- 1,000 a year, used in lab air, baked at 150 °C.
- Datum: the steel flange face it seats on, and the axis. Height above it: 9 mm at most.
- Presses a 25.4 mm window, its face 0.33 to 0.45 mm below datum, through an O-ring of 20.35 × 1.78 mm squeezed 20 to 28%. No metal may touch the window; view at least 17 mm.
- Held by six 6-32 countersunk screws (82°, heads up to 2.46 mm high) on a 37.5 mm circle.
- Six flange bolts on 58.7 mm, midway between the screws, need room for a socket 14 mm in outside diameter.
- Carries a 1.035"-40 lens tube, or four 6 mm rods on a 30 mm square with 5 mm long 4-40 studs. The flange has stud reliefs 2 mm deep, 15° either side of each bolt.
- Optics: 20 N, 60 mm out.
- Must not reflect stray light; needs fixings for a small accessory.

The loads are light and the part never sees vacuum, so I use aluminium 6061-T6, turned and milled from bar and anodised black against stray light.

Rods sit 15° from the bolts, which leaves 7.4 mm from bolt axis to rod, enough for the socket. A round rim clear of the sockets would cut into the rod holes, so the rim is 48.8 mm with six scallops of 7.8 mm radius.

Rods overlap four screw heads. They seat on a 3.1 mm ledge, and countersinks opened to 8.2 mm keep the highest head 0.24 mm below them. A 5 mm stud then reaches 1.9 mm into its relief.

Underneath, a groove 0.95 mm deep sets the ring's squeeze, and its 20.8 mm lip holds the ring by a 2% stretch while the part is lowered. The bore is 19.1 mm. Above it, the tube port is 3.7 mm deep with a run-out under the thread, for 6.5 mm in all. The flat crown takes four 2-56 holes and two pin holes.

The model, in build123d:

```python
"""Retainer."""

from math import radians, sqrt, tan
from build123d import *

BOLTS = 6
BOLT_CIRCLE = 58.7
APERTURE = 19.1
EDGE = 0.2  # chamfer at the mouths of holes and of the ring groove
LIP_D = 20.8  # holds the ring by a stretch of 2%
POCKET_D = 25.8  # outer wall of the ring groove
GLAND, LIP_GAP = 1.35, 0.4  # window to groove floor (23% squeeze) and to lip
CUSHION_FLOOR = GLAND - LIP_GAP
RETAINER_D, RETAINER_H = 48.8, 6.5
TURNED_D = RETAINER_D + 0.2  # before the outline is milled
LEDGE_H, LEDGE_ROUND, CONE_D, CROWN_D, CROWN_ROUND = 3.1, 0.9, 46.6, 36.4, 0.6
SCALLOP_R, BLEND_R = 7.8, 1.0
TUBE_THREAD = 26.29
MOUTH_D, MOUTH_ANGLE, SHOULDER_H, BEVEL = 27.0, 30, 2.8, 1.6
MOUTH_SLOPE = tan(radians(MOUTH_ANGLE))
RELIEF_D, RELIEF_W = 26.6, 1.3  # run-out under three full turns of thread
COUNTERBORE_D = 8.2  # countersunk out to its wall, so that the highest head stays under the cage rods
CAGE_SQUARE, CAGE_ANGLE, SPOT_D = 30.0, 75, 6.4  # 30 mm cage system, rods of 6
CAGE_THREAD = 2.84
CROWN_CIRCLE, CROWN_ANGLES = 33.4, (0, 60)
CROWN_THREAD = 2.18
CROWN_CORE = 1.75
CROWN_TAP_DEPTH, CROWN_DRILL_DEPTH = 3.5, 4.7
PIN_CIRCLE, PIN_ANGLE, PIN_D = 31.4, 120, 1.6
PIN_DEPTH = 3.5
SCREWS, SCREW_CIRCLE, SCREW_ANGLE = 6, 37.5, 30
HEAD_ANGLE = 82
SCREW_HOLE = 3.8
DRILL_POINT = 140
BOLT_PLACES = PolarLocations(BOLT_CIRCLE / 2, BOLTS).locations
SCREW_PLACES = PolarLocations(SCREW_CIRCLE / 2, SCREWS, SCREW_ANGLE).locations
CAGE_PLACES = PolarLocations(CAGE_SQUARE / sqrt(2), 4, CAGE_ANGLE).locations
CROWN_PLACES = [place for angle in CROWN_ANGLES for place in PolarLocations(CROWN_CIRCLE / 2, 2, angle)]
PIN_PLACES = PolarLocations(PIN_CIRCLE / 2, 2, PIN_ANGLE).locations


def blind_hole(core, depth, thread=None, thread_depth=None):
    """The room of a drilled hole below z = 0, chamfered and tapped if it has a thread."""
    wall = [(core / 2, 0)]
    if thread:
        wall = [(thread / 2 + EDGE, 0), (thread / 2, -EDGE), (thread / 2, -thread_depth), (core / 2, -thread_depth)]
    point = core / 2 / tan(radians(DRILL_POINT / 2))
    with BuildPart() as hole:
        with BuildSketch(Plane.XZ):
            Polygon((0, 0), *wall, (core / 2, -depth), (0, -depth - point), align=None)
        revolve(axis=Axis.Z)
    return hole.part


def retainer_outline():
    """The rim, with a scallop round each flange bolt for its washer and wrench."""
    with BuildSketch() as outline:
        Circle(RETAINER_D / 2)
        with Locations(BOLT_PLACES):
            Circle(SCALLOP_R, mode=Mode.SUBTRACT)
        fillet([v for v in outline.vertices() if Vector(v).length > CONE_D / 2], BLEND_R)
    return outline.sketch


def retainer_pockets():
    """Screw counterbores, four of them blended into the spot face of a cage rod."""
    with BuildSketch() as pockets:
        with Locations(SCREW_PLACES):
            Circle(COUNTERBORE_D / 2)
        with Locations(CAGE_PLACES):
            Circle(SPOT_D / 2)
        offset(amount=BLEND_R)
        offset(amount=-BLEND_R)
    return pockets.sketch


bore, rim, thread = APERTURE / 2, TURNED_D / 2, TUBE_THREAD / 2
foot = (CONE_D + (CONE_D - CROWN_D) * LEDGE_H / (RETAINER_H - LEDGE_H)) / 2
with BuildPart() as retainer:
    # Crown and cone above the ledge, with the pockets and their broken edges
    with BuildSketch(Plane.XZ) as crown:
        Polygon((0, 0), (foot, 0), (CROWN_D / 2, RETAINER_H), (0, RETAINER_H), align=None)
        fillet(crown.vertices().sort_by_distance((CROWN_D / 2, RETAINER_H))[0], CROWN_ROUND)
    revolve(axis=Axis.Z)
    extrude(retainer_pockets(), RETAINER_H, both=True, mode=Mode.SUBTRACT)
    chamfer([edge for edge in retainer.edges(Select.NEW) if edge.center().Z > EDGE], EDGE)
    split(bisect_by=Plane.XY.offset(LEDGE_H))
    # Ledge, with the ring groove in its seat
    with BuildSketch(Plane.XZ) as ledge:
        Polygon((0, 0), (LIP_D / 2, 0), (LIP_D / 2, CUSHION_FLOOR), (POCKET_D / 2, CUSHION_FLOOR),
                (POCKET_D / 2, 0), (rim, 0), (rim, LEDGE_H), (0, LEDGE_H), align=None)
        fillet(ledge.vertices().sort_by_distance((rim, LEDGE_H))[0], LEDGE_ROUND)
        for corner in (LIP_D / 2, 0), (POCKET_D / 2, 0):
            chamfer(ledge.vertices().sort_by_distance(corner)[0], EDGE)
    revolve(axis=Axis.Z)
    # Bore: aperture, bevel, shoulder, relief, thread, mouth
    with BuildSketch(Plane.XZ):
        Polygon((0, 0), (bore, 0), (bore, SHOULDER_H - BEVEL), (bore + BEVEL, SHOULDER_H),
                (RELIEF_D / 2, SHOULDER_H), (RELIEF_D / 2, SHOULDER_H + RELIEF_W), (thread, SHOULDER_H + RELIEF_W),
                (thread, RETAINER_H - (MOUTH_D / 2 - thread) * MOUTH_SLOPE), (MOUTH_D / 2, RETAINER_H),
                (0, RETAINER_H), align=None)
    revolve(axis=Axis.Z, mode=Mode.SUBTRACT)
    # Scalloped outline
    extrude(retainer_outline(), RETAINER_H, both=True, mode=Mode.INTERSECT)
    # Screw seats and cage rod holes
    with Locations((0, 0, LEDGE_H)):
        with Locations(SCREW_PLACES):
            CounterSinkHole(SCREW_HOLE / 2, COUNTERBORE_D / 2, counter_sink_angle=HEAD_ANGLE)
        with Locations(CAGE_PLACES):
            CounterSinkHole(CAGE_THREAD / 2, CAGE_THREAD / 2 + EDGE, counter_sink_angle=90)
    # Accessory holes and pin holes in the crown
    with Locations((0, 0, RETAINER_H)):
        with Locations(CROWN_PLACES):
            add(blind_hole(CROWN_CORE, CROWN_DRILL_DEPTH, CROWN_THREAD, CROWN_TAP_DEPTH), mode=Mode.SUBTRACT)
        with Locations(PIN_PLACES):
            add(blind_hole(PIN_D, PIN_DEPTH), mode=Mode.SUBTRACT)

result = retainer.part
```
